Two thin plastic skins meet edge to edge at the leading edge of a drone's tailplane. The seam needs backing, and something must line the skins up while the glue sets.

- Section: symmetrical, 10% of a 275 mm chord; skins 1.3 mm thick.
- The ribs' front ends stop 11 mm behind the inside of the nose.
- Plugs for the tips begin 596 mm each side of the middle.
- The leading edge is straight.
- It takes knocks in handling and landing. Weight must be kept low here, far behind the centre of gravity.
- 200 a year.

The leading edge is straight and the section constant, so a sawn strip does the job. Spruce is light, bonds well and can be bevelled on a saw at any length; varnish, kept off the faces that are glued, keeps it stable.

Four bevelled faces follow the curved inside closely enough for glue. The strip is about 4 mm high at its front, 9 mm a little further back and 13 mm at the rear, over a depth of 10 mm. The bevels wedge both skins into line and give each a glued lap behind the seam.

Its front stays 1 mm short of the inside of the nose, so it cannot hold the skins apart there. Its rear face meets the ribs' front ends and ties them together. At 1,190 mm it stops 1 mm short of each tip plug.

The part in CadQuery (millimetres):

```python
"""Tail nose strip. x runs along the span from the tailplane's middle, y forward from its trailing edge, z up; the inside of the nose is at y = 273.7."""

import math
import cadquery as cq


class Surface:
    def __init__(self, rows, skin, camber):
        self.rows = rows  # rows: span, chord, trailing edge, thickness over chord
        self.skin = skin
        self.camber = camber


SIDES = (1, -1)
SEAM = 0.08
NOSE_STRIP = (1, 4.5, 11)
TAIL_CHORD = 275
TAIL_HALF = 606
TAILPLANE = Surface(((-TAIL_HALF, TAIL_CHORD, 0, 0.1), (TAIL_HALF, TAIL_CHORD, 0, 0.1)), 1.3, 0)
TAIL_BOLT_X = 36
TAIL_ROOT_RIB = 18
SPIGOT = 10


def cos(degrees):
    return math.cos(math.radians(degrees))


def solve(rising, low, high):
    """Where a rising function is nought."""
    for _ in range(32):
        middle = (low + high) / 2
        low, high = (middle, high) if rising(middle) < 0 else (low, middle)
    return middle


def row_at(surface, span):
    k = min(max(sum(r[0] <= span for r in surface.rows) - 1, 0), len(surface.rows) - 2)
    a, b = surface.rows[k:k + 2]
    t = (span - a[0]) / (b[0] - a[0])
    chord = a[1] + t * (b[1] - a[1])
    return span, chord, a[2] + t * (b[2] - a[2]), (a[1] * a[3] + t * (b[1] * b[3] - a[1] * a[3])) / chord


def foil_point(surface, row, side, turn, inset=0):
    """y and z of a NACA four-digit section, turn degrees (0 to 90) back from its nose, with the skin laid round it."""
    _, chord, back, thick = row
    length, depth = chord - 2 * surface.skin, chord * thick - 2 * surface.skin

    def core(turn):
        u = 1 - cos(turn)
        half = 5 * depth * (0.2969 * u ** 0.5 - 0.126 * u - 0.3516 * u ** 2 + 0.2843 * u ** 3 - 0.1036 * u ** 4)
        camber = (0.8 * u - u * u) / 0.16 if u < 0.4 else (0.2 + 0.8 * u - u * u) / 0.36
        return back + surface.skin + length * (1 - u), surface.camber * length * camber + side * math.copysign(1, turn) * half

    (y, z), (y0, z0), (y1, z1) = core(turn), core(turn - 0.01), core(turn + 0.01)
    out = (surface.skin - inset) / math.hypot(y1 - y0, z1 - z0) * side
    return y + (z1 - z0) * out, z - (y1 - y0) * out


def foil_height(surface, side, y, inset=0, span=0):
    row = row_at(surface, span)
    return foil_point(surface, row, side, solve(lambda turn: y - foil_point(surface, row, side, turn, inset)[0], 0, 90), inset)[1]


def nose_section(surface):
    """A wooden strip inside the leading edge, which locates both skins and laps their seam."""
    ys = [surface.rows[0][1] - surface.skin - depth for depth in NOSE_STRIP]
    return [(y, round(foil_height(surface, side, y, surface.skin + 0.1 - SEAM), 1)) for side in SIDES for y in ys[::side]]


HINGE_SPAR_SPAN = (TAIL_BOLT_X + TAIL_ROOT_RIB / 2, TAIL_HALF - SPIGOT - 1)
TAIL_NOSE_SECTION = nose_section(TAILPLANE)

strip = cq.Workplane("YZ").polyline(TAIL_NOSE_SECTION).close().extrude(HINGE_SPAR_SPAN[1], both=True)

result = strip
```
